The cup frame of a vacuum glass lifter turns on a fixed 40 mm spindle, and needs a hub. Measure everything forward from the hub's rear face.

A disc 15.9 mm thick surrounds the hub from 0. Two arms of 60 mm square tube meet it from left and right, between 15.9 and 75.9. Two flanged bronze bushes, 40 bore, 46 outside and 25 long, with flanges 60 x 3, go in from the two ends. The spindle stops at 59.2 mm, and a 56 mm cap, 10 thick with a flush screw, is fitted there from the front. It holds the front bush's flange with 0.3 mm of float.

The glass face is at 204 mm and weighs up to 400 kg. The frame is turned by hand, outdoors. 150 a year.

The spindle's end fixes the front bush: 59.2 less the float and the flange puts its seat at 55.9 mm. The bushes' middles are then only 31 mm apart, with the glass well ahead of them. The front one carries about 24 kN, or 24 MPa on 40 x 25 mm, which bronze takes easily at hand speed.

The hub is turned from thick-walled S355 tube, 76 mm outside, so it welds to disc and arms. The 46 mm bore leaves a 15 mm wall behind the seat. It runs straight through, so both seats are bored in one pass after welding and stay in line.

Ahead of the seat the hub opens to 68 mm for 25 mm, which sinks the bush flange and the cap. The total length of 80.9 mm stands 5 mm past the arms, to give the front weld a ledge.

The model, in CadQuery:

```python
"""Frame hub. From the rear face of the index disc forward."""

import cadquery as cq

T16 = 15.88
BIG_BUSH = 46
LEAD_IN = 0.5
BEAM_SQ = 60
BEAM_Y = -422
BEAM_BACK = BEAM_Y + BEAM_SQ / 2
FRAME_HUB_D = 76
FRAME_HUB_FRONT = -457
FRAME_HUB_SEAT = -432

long, seat, r, out = BEAM_BACK + T16 - FRAME_HUB_FRONT, BEAM_BACK + T16 - FRAME_HUB_SEAT, BIG_BUSH / 2, FRAME_HUB_D / 2
piece = (
    cq.Workplane("XZ")
    .polyline([
        (r + LEAD_IN, 0), (out - LEAD_IN, 0), (out, LEAD_IN), (out, long - LEAD_IN), (out - LEAD_IN, long), (out - 4, long), (out - 4, seat),
        (r + LEAD_IN, seat), (r, seat - LEAD_IN), (r, LEAD_IN),
    ])
    .close()
    .revolve(360, (0, 0, 0), (0, 1, 0))
)

result = piece
```
